Design the hub that carries a swinging lever on each end of our turning shaft. Measure outward from the face of the shaft bearing's inner ring, which is 34 mm across there.

The shaft end is 30 h6 and sticks out 57 mm. It holds an 8 x 7 x 50 mm parallel key, sunk 4 mm, from 3.5 to 53.5 mm. An M10 bolt in its end, with a 42 mm washer, must clamp your hub against the bearing ring. The lever is a 40 x 40 mm steel tube, welded on square to the shaft, its axis 22 mm out. It stands on the side opposite the key, and so does the lever at the other end: a crossbar joins the two.

Each hub passes up to 250 N m one way, and a little the other way when the empty lever swings past upright. It has to come off for service. Sixty a year.

The bolt can only clamp if the hub is longer than the shaft end, so it is 58 mm against 57. That length also covers the whole key.

The key carries 250 N m / 15 mm = 16.7 kN. Its 42 mm straight length bears 3 mm deep in the hub, which gives 132 MPa; S355 takes that and welds well to the lever.

The outside is 55 mm. The 40 mm tube sits on it in a saddle with 7.5 mm of hub to spare on each side, and 9.2 mm of metal remains over the 3.3 mm deep keyway.

The hub is turned from bar with 0.5 mm chamfers. The bore, the keyway and the end face that bears on the ring are finished only after the lever is welded on, since welding would pull a finished fit out of true. The tube ends only 2 mm from that face, and the chamfer takes 0.5 mm of it: the 1.5 mm left is too little for a 3 mm fillet. The tube is a piece of its own, so its designer is asked to bevel the saddle's edge on that side at 45 degrees, through the whole wall. The groove is filled flush with the tube's side before the face is finished, so the weld stays 2 mm clear of the face.

The part in CadQuery (millimetres):

```python
"""Lever hub."""

import cadquery as cq

JOURNAL_D = 30
LEVER_KEY_W = 8  # DIN 6885
LEVER_KEY_HUB = 3.3  # the depth of the keyway in the hub
LEVER_HUB_D = 55
LEVER_HUB_L = 58
LEVER_HUB_EDGE = 0.5

# z runs outward from the bearing ring; on the ring's side the lever is welded flush, in a bevel
hub = (
    cq.Workplane("XY")
    .circle(LEVER_HUB_D / 2)
    .circle(JOURNAL_D / 2)
    .extrude(LEVER_HUB_L)
    .faces("|Z")
    .edges()
    .chamfer(LEVER_HUB_EDGE)
)
keyway = cq.Workplane("XY").box(
    JOURNAL_D / 2 + LEVER_KEY_HUB, LEVER_KEY_W, LEVER_HUB_L, centered=(False, True, False)
)

result = hub.cut(keyway)
```
